An 8 mm drive shaft in a bench instrument must not wander endways. Two of these parts hold it, each standing against the inner face of a 608 ball bearing and turning with the shaft. The bearing's inner ring is 12.5 mm across at its face; the stationary outer ring begins at 12.9 mm. At the tighter place a pulley hub stands 11 mm from the bearing face. The shaft can have a flat 0.5 mm deep, from 1.5 to 8.5 mm off that face. Side push from the belts is taken as 25 N, at 3 turns a second. The position is set at assembly and must be releasable. Eighty are needed a year.

Only the inner ring may be touched, so the part has a nose 11 mm across and 1 mm long. The 16 mm body behind it stays 1 mm clear of the outer ring. The total length of 9 mm leaves 2 mm before the pulley hub.

The bore is 8.03 mm, so the ring slides to its place by hand. One radial M3 thread lies 5 mm from the nose, in the middle of the body and over the shaft's flat. The 16 mm outside leaves a wall of 4 mm, about eight turns of thread, which is ample for a screw that resists 25 N. The ring is turned from stainless 303 bar, with nose, body and bore cut on one axis so that the nose meets the bearing squarely.

CAD program (FreeCAD, mm):

```python
"""Shaft collar."""

import FreeCAD as App
import Part
from FreeCAD import Vector

SHAFT_D = 8
COLLAR_D, COLLAR_L, COLLAR_NOSE_D, COLLAR_NOSE_L = 16, 9, 11, 1
REAR = Vector(0, 1, 0)

COLLAR_SCREW_Z = (COLLAR_L + COLLAR_NOSE_L) / 2
COLLAR_SCREW_D = 3
COLLAR_BORE = SHAFT_D + 0.03

nose = Part.makeCylinder(COLLAR_NOSE_D / 2, COLLAR_NOSE_L)  # the nose bears on the inner ring alone
body = Part.makeCylinder(COLLAR_D / 2, COLLAR_L - COLLAR_NOSE_L, Vector(0, 0, COLLAR_NOSE_L))
collar = nose.fuse(body).removeSplitter()
collar = collar.cut(Part.makeCylinder(COLLAR_BORE / 2, COLLAR_L))

# The screw hole goes from the shaft's axis out through the rear wall
screw_hole = Part.makeCylinder(COLLAR_SCREW_D / 2, COLLAR_D, Vector(0, 0, COLLAR_SCREW_Z), REAR)
collar = collar.cut(screw_hole)

result = collar
Part.show(result)
```
